A robot's backup battery slides out through a small hatch in the connection plate at its foot. The hatch must keep out dust and splashed water, and it is opened each time the battery is changed.

The opening in the plate is 54 x 30 with corners of radius 1. The hatch lid is flat, 86 x 42 with corners of radius 6, and centred on the opening. Two M5 screws hold it, 35 to each side of the centre on the long axis. Round each screw lies a steel washer, 10 across and 1 thick, so lid and plate always end up 1 mm apart. I need the seal that fills this gap, 1,500 a year.

The gap is fixed at 1 mm by the washers, so the seal has to be soft and a little thicker. I use closed-cell EPDM foam, 1.5 thick, which the lid squeezes by a third. The washers stop the screws from crushing it further, so it springs back after each battery change.

Its outline is the lid's, 86 x 42 with corners of 6, and its window matches the 54 x 30 opening, so nothing hangs in the battery's way. That leaves a band 6 wide along the long sides and 16 at the ends.

The two holes are 10 across and hold the washers while the lid is off. Foam remains 3 wide on both sides of each. A steel-rule die cuts outline, window and holes from strip in one stroke.

The model, in build123d:

```python
"""Battery gasket."""

import math
from collections import namedtuple
from functools import cache
from build123d import *

STOCK = 3  # on cast faces that are machined
LEAD = 0.5  # lead-in chamfer
EDGE_BREAK = 0.4  # on cut edges that a hand meets
PITCH = {3: 0.5, 4: 0.7, 5: 0.8, 6: 1, 8: 1.25, 10: 1.5, 12: 1.75, 14: 1.5, 16: 2, 20: 1.5}  # ISO 261
WASHER = {5: (5.3, 10, 1), 8: (8.4, 16, 1.6)}  # ISO 7089: bore, outside, thickness
PATCH_R = 10
PLATE_W = 262
PLATE_H = 112
PLATE_R = 6
GASKET_T, GASKET_HOLE, GASKET_GAP, BOX_MOUTH = 1.5, *WASHER[5][1:], (226, 80, 10)  # washers in its holes stop the foam at a third of squeeze
PLATE_SCREWS = [(u, v) for u in (-122, 12, 122) for v in (-48, 48)]
CUT = Mode.SUBTRACT


def polar(r, angle):
    return r * math.cos(math.radians(angle)), r * math.sin(math.radians(angle))


def corners(w, h):
    return [(-w / 2, -h / 2), (w / 2, -h / 2), (w / 2, h / 2), (-w / 2, h / 2)]


def outline(points):
    """A face through corners (u, v) or (u, v, radius)."""
    turns = []
    for before, here, after in zip(points[-1:] + points[:-1], points, points[1:] + points[:1]):
        p = Vector(*here[:2])
        a, b = (Vector(*before[:2]) - p).normalized(), (Vector(*after[:2]) - p).normalized()
        if len(here) == 2:
            turns.append([p])
            continue
        half = math.acos(a.dot(b)) / 2
        turns.append([p + a * (here[2] / math.tan(half)), p + (a + b).normalized() * (here[2] / math.sin(half) - here[2]), p + b * (here[2] / math.tan(half))])
    return joined(turns)


def joined(turns):
    """A face round sharp corners (one point) and arcs (three points), with straight lines between them."""
    edges = []
    for turn, following in zip(turns, turns[1:] + turns[:1]):
        if len(turn) == 3:
            edges.append(Edge.make_three_point_arc(*turn))
        if (Vector(turn[-1]) - Vector(following[0])).length > 1e-6:
            edges.append(Edge.make_line(turn[-1], following[0]))
    return Face(Wire(edges))


def hull(circles, inset=0):
    """The face inside a band laid anticlockwise round circles (u, v, radius); a negative radius is a hollow."""
    circles = [(u, v, r - inset) for u, v, r in circles]
    normals = [math.degrees(math.atan2(b[1] - a[1], b[0] - a[0]) - math.acos((a[2] - b[2]) / math.dist(a[:2], b[:2]))) for a, b in zip(circles, circles[1:] + circles[:1])]
    turns = []
    for (u, v, r), come, go in zip(circles, normals[-1:] + normals[:-1], normals):
        swept = (go - come) % 360 if r > 0 else -((come - go) % 360)
        turns.append([Vector(u, v) + Vector(*polar(r, come + swept * part)) for part in (0, 0.5, 1)])
    return joined(turns)


def oblong(w, h, r=0, u=0, v=0):
    return outline([(u + a, v + b, r) if r else (u + a, v + b) for a, b in corners(w, h)])


def disc(d, u=0, v=0):
    return Face(Wire.make_circle(d / 2, Plane((u, v, 0))))


def pad(sketch, plane, height, taper=0, both=False, mode=Mode.ADD):
    """Extrudes a sketch from a plane along its normal."""
    if sketch.faces()[0].normal_at().Z < 0:
        sketch = -sketch
    return extrude(plane * sketch, amount=height, taper=taper, both=both, mode=mode)


def half_section(profile):
    """Points (radius, z) of a profile of (diameter, z); a third number is a chamfer on that corner."""
    points, out = [Vector(p[0] / 2, p[1]) for p in profile], []
    for k, corner in enumerate(profile):
        near = (points[k - 1], points[(k + 1) % len(points)]) if len(corner) == 3 else ()
        out += [points[k] + (q - points[k]).normalized() * corner[2] for q in near] or [points[k]]
    return [(p.X, p.Y) for p in out]


def turned(profile, plane=Plane.XY, mode=Mode.ADD):
    """Revolves a chamfered profile about the plane's normal."""
    return revolve(plane.location * (Plane.XZ * outline(half_section(profile))), Axis(plane.origin, plane.z_dir), mode=mode)


def tube(outside, bore, z0, z1, plane=Plane.XY, mode=Mode.ADD):
    return turned([(bore, z0), (outside, z0), (outside, z1), (bore, z1)], plane, mode)


Land = namedtuple("Land", "plane w h")  # an outermost face, milled right across
Patch = namedtuple("Patch", "plane w h rise")  # a sunken oblong face, with the end mill's corners
Spot = namedtuple("Spot", "plane d points rise spigot", defaults=([(0, 0)], STOCK + 1, 0))  # round faces; a spigot may stay in the middle
Bore = namedtuple("Bore", "plane d depth lead points", defaults=(LEAD, [(0, 0)]))  # a seat below the plane
Back = namedtuple("Back", "plane d bore width")  # a groove or a face behind a wall, cut through the bore
Mouth = namedtuple("Mouth", "plane d lead", defaults=(LEAD,))  # the lead-in of a seat that is bored from its other end
Slot = namedtuple("Slot", "plane points w depth")  # with round ends about its two points


def drilled(h):
    """Diameter and full depth of the drill for a hole."""
    if "tap" in h.kind:
        return round(h.d - PITCH[h.d] + 0.01, 1), h.depth + 3 * PITCH[h.d]
    return (h.d - 0.2, h.depth + 1) if "ream" in h.kind else (h.d, h.depth)


@cache
def cutter(*profile):
    with BuildPart() as tool:
        turned(list(profile))
    return tool.part.solid()


def machine(features):
    """Takes the machined features out of the piece that is being built."""
    for f in features:
        if isinstance(f, Land):
            pad(oblong(f.w, f.h), f.plane, 2 * STOCK, mode=CUT)
            continue
        if isinstance(f, Patch):
            pad(oblong(f.w, f.h, PATCH_R), f.plane, f.rise, mode=CUT)
            continue
        if isinstance(f, Back):
            tube(f.d, 0, -f.width, 0, f.plane, CUT)
            continue
        if isinstance(f, Mouth):
            turned([(0, -f.lead), (f.d, -f.lead), (f.d + 2 * f.lead, 0), (0, 0)], f.plane, CUT)
            continue
        if isinstance(f, Slot):
            pad(hull([(*p, f.w / 2) for p in f.points]), f.plane, -f.depth, mode=CUT)
            continue
        if isinstance(f, Spot):
            shape = [(f.spigot, 0), (f.d, 0), (f.d, f.rise)] + ([(0, f.rise), (0, STOCK), (f.spigot, STOCK, LEAD)] if f.spigot else [(0, f.rise)])
        elif isinstance(f, Bore):
            shape = [(0, -f.depth), (f.d, -f.depth)] + ([(f.d, -f.lead), (f.d + 2 * f.lead, 0)] if f.lead else [(f.d, 0)]) + [(0, 0)]
        elif "through" in f.kind:
            shape = [(0, -f.depth), (f.d, -f.depth), (f.d, 0), (0, 0)]
        else:
            d, depth = drilled(f)
            step = [(d, -f.depth), (f.d, -f.depth)] if d < f.d else []
            shape = [(0, -depth - d / 2 / math.tan(math.radians(f.point / 2))), (d, -depth), *step, (f.d, 0), (0, 0)]
        add([f.plane.location * Pos(*p) * cutter(*shape) for p in f.points], mode=CUT)


def pierced(blank, *holes):
    return Face(blank.outer_wire(), [hole.outer_wire() for hole in holes])


def discs(d, points):
    return [disc(d, *p) for p in points]


def plate(flat, t, cuts=(), broken=False):
    with BuildPart() as part:
        pad(flat, Plane.XY, t)
        if broken:
            chamfer([edge for face in part.faces().filter_by(Plane.XY) for edge in face.outer_wire().edges()], EDGE_BREAK)
        machine(cuts)
    return part.part


HATCH_MOUTH = (54, 30, 1)
HATCH_SIZE = (86, 42, 6)
HATCH_SCREWS = [(-35, 0), (35, 0)]
GASKETS = {"Terminal gasket": ((PLATE_W, PLATE_H, PLATE_R), BOX_MOUTH, PLATE_SCREWS), "Battery gasket": (HATCH_SIZE, HATCH_MOUTH, HATCH_SCREWS)}
name = "Battery gasket"

size, mouth, holes = GASKETS[name]

result = plate(pierced(oblong(*size), oblong(*mouth), *discs(GASKET_HOLE, holes)), GASKET_T)
```
